- Links two 34-tooth gears in a decorative gear train on a wall clock, each at a centre distance of 43 mm.
- Speed: 1.7 rpm when its neighbours turn at 1 rpm.
- Mating teeth: module 1.5, pressure angle 20 degrees, profile shift 0.8 at the back, 0.72 at the front. Measured from the thrust washer's face, they lie between 2 and 6.4 mm.
- Bearing: a fixed 4 mm brass journal. The axle's head is 5.5 mm across, with its underside 6.2 mm above the washer. The gear needs 0.2 to 0.5 mm of end float.
- Load: 0.05 N at the teeth.
- Seen from the front, among gears with pierced webs and a gold colour.
- One per clock, 20,000 a year, indoors.

The ratio of 1.7 to a 34-tooth neighbour asks for 20 teeth. With the mates' profile shift of 0.8 the gear is 35.4 mm across, and its tooth tips are still about 0.45 mm wide at their narrowest, which a mould can fill.

It is moulded in ABS and painted gold. Its web is 2.4 mm thick, sunk inside the 4 mm wide toothed rim. Four 5.3 mm holes at a radius of 9.2 mm pierce it, between the 8 mm hub and the rim.

An axle's head bears on a narrow boss, 6.5 mm across, which ends 3.8 mm in front of the web's back. Behind the web the hub is 2 mm long and runs on the washer. The total of 5.8 mm leaves 0.4 mm of float in the space of 6.2 mm. The bore is 4.2 mm, and hub, boss and holes have 1 degree of draft.

CAD program (CadQuery, mm):

```python
"""Small gear. z = 0 is the back of the web, 2 mm in front of the hub's end that runs on the washer; z points to the front."""

from math import acos, cos, degrees, pi, radians, sin, tan
import cadquery as cq

MODULE, PRESSURE, SHIFT = 1.5, 20, 0.8
SMALL = 20
FACE_W, WEB, DRAFT, FRONT_SHIFT = 4, 2.4, 1, 0.72  # less shift at the front gives the teeth their draft
HUB_D = 8
HUB_L = 2
HUB_FILLET = 0.8
BORE = 4.2
EYES = 4
SMALL_RIM, SMALL_EYE_AT, SMALL_EYE_D, SMALL_BOSS_D = 13, 9.2, 5.3, 6.5
LOW_SEAT = 3.8


def polar(r, angle):
    return r * cos(radians(angle)), r * sin(radians(angle))


def toothed(teeth, module=MODULE, shift=SHIFT):
    """The outline of an involute gear with rounded roots, one tooth on +x."""
    pitch, alpha = module * teeth / 2, radians(PRESSURE)
    tip, root = pitch + module * (1 + shift), pitch - module * (1.25 - shift)
    flank = []
    for k in range(5):
        r = root + module / 4 + (tip - root - module / 4) * k / 4
        roll = acos(pitch * cos(alpha) / r)
        flank.append((r, degrees((pi / 2 + 2 * shift * tan(alpha)) / teeth + tan(alpha) - alpha - tan(roll) + roll)))
    outline = cq.Workplane("XY")
    for k in range(teeth):
        angle, step = 360 / teeth * k, 360 / teeth
        rising, falling = [[polar(r, angle + side * half) for r, half in flank] for side in (-1, 1)]
        outline = (
            outline.spline(rising)
            .threePointArc(polar(tip, angle), falling[-1])
            .spline(falling[::-1])
            .threePointArc(polar(root, angle + step / 2), polar(flank[0][0], angle + step - flank[0][1]))
        )
    return outline.close().val()


def gear_blank(teeth, rim):
    """The toothed rim, the sunk web and the hub behind it."""
    back = toothed(teeth)
    front = toothed(teeth, shift=FRONT_SHIFT).translate(cq.Vector(0, 0, FACE_W))
    recess = cq.Workplane("XY", origin=(0, 0, FACE_W)).circle(rim).extrude(WEB - FACE_W, taper=DRAFT)
    hub = cq.Workplane("XY").circle(HUB_D / 2).extrude(-HUB_L, taper=DRAFT)
    return (
        cq.Workplane(obj=cq.Solid.makeLoft([back, front], True))
        .cut(recess)
        .union(hub)
        .edges(cq.selectors.NearestToPointSelector((0, 0, 0)))
        .fillet(HUB_FILLET)
    )


eyes = (
    cq.Workplane("XY", origin=(0, 0, WEB))
    .polarArray(SMALL_EYE_AT, 0, 360, EYES)
    .circle(SMALL_EYE_D / 2)
    .extrude(-WEB, taper=DRAFT)
)
boss = cq.Workplane("XY", origin=(0, 0, WEB)).circle(SMALL_BOSS_D / 2).extrude(LOW_SEAT - WEB, taper=DRAFT)
bore = cq.Workplane("XY").circle(BORE / 2).extrude(FACE_W, both=True)

result = gear_blank(SMALL, SMALL_RIM).cut(eyes).union(boss).cut(bore)
```
